Background: each switch on a boat panel has a small indicator LED. This terminal joins the LED's negative lead, inside the switch, to a wire behind it.

Datum: the terminal's centreline where it meets the inner face of the switch's plastic floor.

- The floor is 2.4 mm thick, with a slot of 6.8 x 0.9 mm.
- Behind the floor, a standard 6.3 x 0.8 push-on receptacle must fit and latch. It is pushed on with up to 80 N and can be pulled off again.
- Inside, a 0.5 mm lead comes down along the flat face and ends 1 mm above the floor; it is to be soldered.
- An end wall stands 4.7 mm from the centreline, and the lead bends away 8 mm above the floor.
- Current under 0.1 A, in damp sea air.
- 80,000 a year.

With so little current the connector, not the copper section, sets the size. The terminal is a flat blank of 0.8 mm brass, tinned for soldering and against corrosion, and needs no bend.

The tab is 6.35 mm wide, with 1 mm corners at its tip and a 1.7 mm hole in which the receptacle latches. It stands 8.5 mm clear below its fixing.

Inside, the blank widens to 8.4 mm. That makes a shoulder of 1 mm on each side, which rests on the floor when a receptacle is pulled off, and still clears the end wall by 0.5 mm. It is 5 mm high, so the lead lies along it for 4 mm of solder.

Once the terminal stands in its slot, a lug of 1.1 mm is staked out of each edge under the floor. These lugs take the push.

The model, in FreeCAD:

```python
"""Lamp terminal."""

import FreeCAD as App
import Part
from FreeCAD import Vector

TAB_W, TAB_T, TAB_L, TAB_TIP, TAB_HOLE, TAB_HOLE_AT = 6.35, 0.8, 8.5, 1, 1.7, 4.5  # IEC 61210 push-on tab 6.3 x 0.8
LAMP_W = 8.4
LAMP_H = 5
BASE_T = 2.4


def both_sides(right):
    """The corners of a symmetric outline, from those up its right side."""
    return [*right, *((-x, y) for x, y in reversed(right))]


def tab_side(tip, root):
    """The corners up the right side of a push-on tab that points down y."""
    return [(TAB_W / 2 - TAB_TIP, tip), (TAB_W / 2, tip + TAB_TIP), (TAB_W / 2, root)]


LUG_W, LUG_H = 1.1, 0.8  # staked out of the tabs' edges under the base
TAB_END = -BASE_T - LUG_H - TAB_L
LAMP_OUTLINE = both_sides([*tab_side(TAB_END, 0), (LAMP_W / 2, 0), (LAMP_W / 2, LAMP_H)])

corners = [Vector(x, -TAB_T / 2, y) for x, y in LAMP_OUTLINE]
blank = Part.Face(Part.makePolygon([*corners, corners[0]])).extrude(Vector(0, TAB_T, 0))
hole = Part.makeCylinder(TAB_HOLE / 2, TAB_T, Vector(0, -TAB_T / 2, TAB_END + TAB_HOLE_AT), Vector(0, 1, 0))
lugs = Part.makeBox(
    TAB_W + 2 * LUG_W, TAB_T, LUG_H, Vector(-TAB_W / 2 - LUG_W, -TAB_T / 2, -BASE_T - LUG_H)
)
terminal = blank.cut(hole).fuse(lugs).removeSplitter()

result = terminal
Part.show(result)
```
